A drone's battery enters the wing from below on its own hatch and plugs itself in. This part holds hatch and socket. Origin: hatch's middle on the wing's outer surface; x along the wing, y forward, z up into it.

- Free space: ribs at x = ±99.9, and at the lower skin a spar at y = 56 and a web at y = -56.3. Going up, spar and web lean aft by 3.5°, so the web is at y = -57.6 at z = 22. The outboard rib is hollowed, and has only a flange 1.1 mm high along the lower skin. The lower skin's bonding face is at z = 0.7; ahead of y = 45 it curves up, by 0.3 mm at y = 54.5. The upper skin is about 29 mm above it at the web.
- The hatch is 162 x 100 mm, flush, with six M3 screws at x = ±76 and y = -40, 0 and 40.
- The battery is 140 x 90 x 28.5 mm and weighs 0.59 kg; landings give 6 g. Along its rear edge, 22 mm wide, it is only 10 mm high and carries the plug.
- The socket hangs over that edge: top of its flange at z = 15.2, 2.2 mm tapping screws from below at x = ±27.5, y = -34. Plugging may take 50 N.
- 48 a year.

Flat rim and overhanging arms in one piece suit sintering, and at 48 a year no mould pays. PA12 it is, left unpainted inside the wing.

The frame fills the bay from rib to rib, 199.8 x 109 mm, so it can be glued to both ribs as well as to the skin; at the outboard rib only the floor's edge meets a flange, 1.1 mm high, and the skin's bond does most of the work. Its floor is 1.2 mm thick, with a rim 1.5 mm wide and 6 mm high. The opening, 142 x 92 mm, clears the battery by 1 mm all round and leaves a ledge for the hatch: 10 mm at the ends, 4 mm at the sides. Six blocks take brass inserts for the hatch's screws.

Two arms, 8 mm wide and 7 mm high, reach over the battery's low edge to the socket. Their posts are glued to the web, so the plug's push doesn't have to pass through the thin floor. With 25 N on each arm, 13 mm from its post, the nylon sees about 5 MPa.

The model, in CadQuery:

```python
"""Battery frame. Glued inside the lower skin, to the rib at each end, and by the posts of the socket's brackets to the web."""

import math
import cadquery as cq

CHORD = 325
KINK_X = 550
KINK_HALF = 40
CENTRE_X = KINK_X - KINK_HALF
BELLY_DEPTH, TAIL_HALF = 15.3, 0.88
BELLY_END = 83.995  # the station where the flat of the belly meets the arc to the tail
TAIL_RADIUS = 150
SKIN = 0.6
GLUE = 0.1
RIB_PLY = 2
WEB_PLY = 1.5
WEB_AT = 195
JOINT_RIB = 14
CENTRE_RIBS = (-295, -195, -112, 112, 195, 295)
PLUG_THICK = 2
PLUG_SCREW_X = 27.5
PILOT = 1.7
INSERT_HOLE = 4
HATCH_AT = 144
HATCH_SEAT = SKIN + GLUE
BATTERY = (140, 90, 28.5)
BATTERY_Y = 6
BATTERY_LEDGE = (22, 10)
BATTERY_SOCKET_Z = 12.5
BATTERY_PLUG_Y, BRACKET = (BATTERY_LEDGE[0] - BATTERY[1]) / 2, (8, 7)
BATTERY_BAY = (CENTRE_RIBS[-1] + RIB_PLY / 2 + GLUE, CENTRE_X - JOINT_RIB - GLUE)
BATTERY_FRAME = (BATTERY_BAY[1] - BATTERY_BAY[0], 109, 6)
BATTERY_HATCH_SCREWS = [(x, y) for x in (-76, 76) for y in (-40, 0, 40)]

WEB_FRONT = WEB_PLY / 2 + GLUE - WEB_AT
BRACKET_Z = BATTERY_SOCKET_Z + PLUG_THICK
BRACKET_Y = -BATTERY[1] / 2 - 2
BATTERY_SOCKET_SCREWS = [(side * PLUG_SCREW_X, BATTERY_PLUG_Y) for side in (-1, 1)]

# The lower skin rises to the tail at this angle, and the frame lies along it
aft, up = CHORD - BELLY_END, TAIL_HALF - BELLY_DEPTH + TAIL_RADIUS
TURN = math.asin(TAIL_RADIUS / math.hypot(aft, up)) - math.atan2(up, aft)


def rounded(length, width, radius, start, high):
    """A block with round corners, up from a height."""
    return (
        cq.Workplane("XY", origin=(0, 0, start))
        .box(length, width, high, centered=(True, True, False))
        .edges("|Z")
        .fillet(radius)
    )


def web_y(z):
    """The front of the web at a height in the frame."""
    return (WEB_FRONT + HATCH_AT - z * math.sin(TURN)) / math.cos(TURN) - BATTERY_Y


def wing_section():
    """The room in front of the web and above the lower skin, in y and z."""
    inset = SKIN + GLUE / 2
    radius = TAIL_RADIUS - inset
    tail_y = (HATCH_AT - BELLY_END - TAIL_RADIUS * math.sin(TURN)) / math.cos(TURN) - BATTERY_Y
    middle, end = (
        (tail_y + radius * math.sin(a), TAIL_RADIUS - radius * math.cos(a)) for a in (TURN / 2, TURN)
    )
    front = (end[0] + 20 * math.cos(TURN), end[1] + 20 * math.sin(TURN))
    top = 30
    return (
        cq.Workplane("YZ")
        .moveTo(web_y(inset), inset)
        .lineTo(tail_y, inset)
        .threePointArc(middle, end)
        .lineTo(*front)
        .lineTo(front[0], top)
        .lineTo(web_y(top), top)
        .close()
    )


def socket_bracket():
    """An arm that reaches over a battery's ledge and takes its socket's screw, with its post."""
    wide, high = BRACKET
    tip, back = BATTERY_PLUG_Y + wide / 2, BRACKET_Y - wide - 3
    return (
        cq.Workplane("YZ", origin=(0, 0, HATCH_SEAT))
        .polyline([
            (tip, BRACKET_Z),
            (tip, BRACKET_Z + high),
            (back, BRACKET_Z + high),
            (back, 0),
            (BRACKET_Y, 0),
            (BRACKET_Y, BRACKET_Z),
        ])
        .close()
        .extrude(wide / 2, both=True)
    )


length, width, high = BATTERY_FRAME
part = rounded(length, width, 3, HATCH_SEAT, high)
part = part.cut(rounded(length - 3, width - 3, 2, HATCH_SEAT + 1.2, high))

pads = (
    cq.Workplane("XY", origin=(0, 0, HATCH_SEAT))
    .pushPoints([(x + math.copysign(2, x), y) for x, y in BATTERY_HATCH_SCREWS])
    .rect(13, 9)
    .extrude(high)
)
part = part.union(pads)

part = part.cut(rounded(BATTERY[0] + 2, BATTERY[1] + 2, 4, 0, 2 * high))
part = part.cut(
    cq.Workplane("XY").pushPoints(BATTERY_HATCH_SCREWS).circle(INSERT_HOLE / 2).extrude(2 * high)
)

for x, y in BATTERY_SOCKET_SCREWS:
    pilot = cq.Workplane("XY").center(0, y).circle(PILOT / 2).extrude(30)
    part = part.union(socket_bracket().cut(pilot).translate((x, 0, 0)))

part = part.intersect(wing_section().extrude(length, both=True))

result = part
```
